- The stem of a small gas valve: turned by hand, it sets argon or nitrogen up to 5 l/min, holds the setting and shuts off. It must not screw out by accident.
- Distances in mm from the seat's edge, along the stem:
  - seat: 3 mm hole in 316 stainless
  - chamber, 7 mm bore: 0 to 8.5
  - M8 x 1 thread in the body: 8.5 to 23.5
  - packing washer, 6.1 mm hole: from 23.5
  - PTFE packing, then a gland with a 6.1 mm hole that ends at 37.5
  - bar handle, 11 mm thick and 40 long, with a 6 mm cross hole, blind at 64: axis at 60.5 when shut. An M4 screw in the bar presses on the stem.
- Closing torque: up to 1 N m. Knocks on the handle: 100 N from any side.
- Vacuum to 1.5 bar, 0 to 80 °C.
- 300 stems a year.

Needle, thread and shank are one turned piece of 17-4PH. It is harder than the 316 seat, so the ground needle keeps its shape and beds into the seat's edge. Dry, the two steels gall on each other, so the thread and needle get PFPE vacuum grease before assembly.

The needle tapers by 15 degrees a side, so each turn opens 0.27 mm all round. After three turns its 1.5 mm tip is just clear of the seat. There the thread's upper shoulder meets the packing washer, which keeps the stem in. M8 x 1 climbs at only 2.5 degrees, so gas pressure cannot turn it.

At 1 N m the greased thread pushes with up to about 1/(0.12 x 0.008) = 1040 N, or 147 MPa where the needle is 3 mm thick.

The shank is 5.97 mm. A knock on the open handle's corner acts 31.5 mm beyond the gland and 20 mm off the axis, a lever of 37 mm: 3.7 N m on 21 mm³ is 176 MPa, which this steel carries. The handle's screw bears on a flat 5 mm long. Two misses remain. 100 N on the handle's end makes 2 N m and changes the setting. And the setting is coarse: from 1.5 bar, 5 l/min needs only about 0.2 mm², which the needle opens in 0.08 mm, a twelfth of a turn. Play in the thread can be as much. A slimmer needle is no cure: below about 7 degrees a side it wedges fast in the seat, and at 7 degrees 5 l/min still comes within 0.17 mm, a sixth of a turn. So the lead engineer must choose: a flowmeter with its own needle valve for 5 l/min before the inlet, which leaves this stem only to open and shut, or a new valve with a smaller seat. The flowmeter is the simpler. Neither cures the knock, which can also open a shut stem.

The part in FreeCAD (millimetres):

```python
"""Stem, drawn shut. Z runs along it toward the handle; the seat's edge is at Z = -2.5."""

import math
import FreeCAD as App
import Part
from FreeCAD import Vector

EDGE = 0.3  # broken edges
FIT = 0.03  # close sliding fit, off the inner piece
SEAT_AT = -2.5
ORIFICE_D = 3
BOX_FLOOR = 21
STEM_D, STEM_TOP, FLAT_DEPTH, FLAT_L = 6, 61.5, 0.5, 5
STEM_THREAD_D = 8  # thread and needle get PFPE vacuum grease: dry, they gall on the 316 body
STEM_PITCH = 1
STEM_THREAD_L = 10
STROKE = 3
NEEDLE_D, TIP_D, NEEDLE_ANGLE = 5, 1.5, 15  # the hard needle beds its own land in the seat's edge
NEEDLE_SLOPE = 2 * math.tan(math.radians(NEEDLE_ANGLE))
TIP_AT = SEAT_AT - (ORIFICE_D - TIP_D) / NEEDLE_SLOPE
NEEDLE_TOP = SEAT_AT + (NEEDLE_D - ORIFICE_D) / NEEDLE_SLOPE
STEM_SHOULDER = BOX_FLOOR - STROKE
HANDLE_AT = 58
FLAT_AT = STEM_D / 2 - FLAT_DEPTH


def turned(*points):
    """Revolves (diameter, height) points about the Z axis."""
    outline = [(0, points[0][1]), *points, (0, points[-1][1]), (0, points[0][1])]
    half = Part.Face(Part.makePolygon([Vector(d / 2, 0, z) for d, z in outline]))
    return half.revolve(Vector(0, 0, 0), Vector(0, 0, 1), 360)


thread_at, shank, root = STEM_SHOULDER - STEM_THREAD_L, STEM_D - FIT, STEM_THREAD_D - 1.4 * STEM_PITCH
stem = turned(
    (TIP_D, TIP_AT),
    (NEEDLE_D, NEEDLE_TOP),
    (NEEDLE_D, thread_at),
    (root, thread_at),
    (STEM_THREAD_D, thread_at + (STEM_THREAD_D - root) / 2),
    (STEM_THREAD_D, STEM_SHOULDER),
    (shank, STEM_SHOULDER),
    (shank, STEM_TOP - EDGE),
    (shank - 2 * EDGE, STEM_TOP),
)
flat = Part.makeBox(STEM_D, STEM_D, FLAT_L, Vector(-STEM_D / 2, -FLAT_AT - STEM_D, HANDLE_AT - FLAT_L / 2))
stem = stem.cut(flat)  # flat for the handle's screw

result = stem
Part.show(result)
```
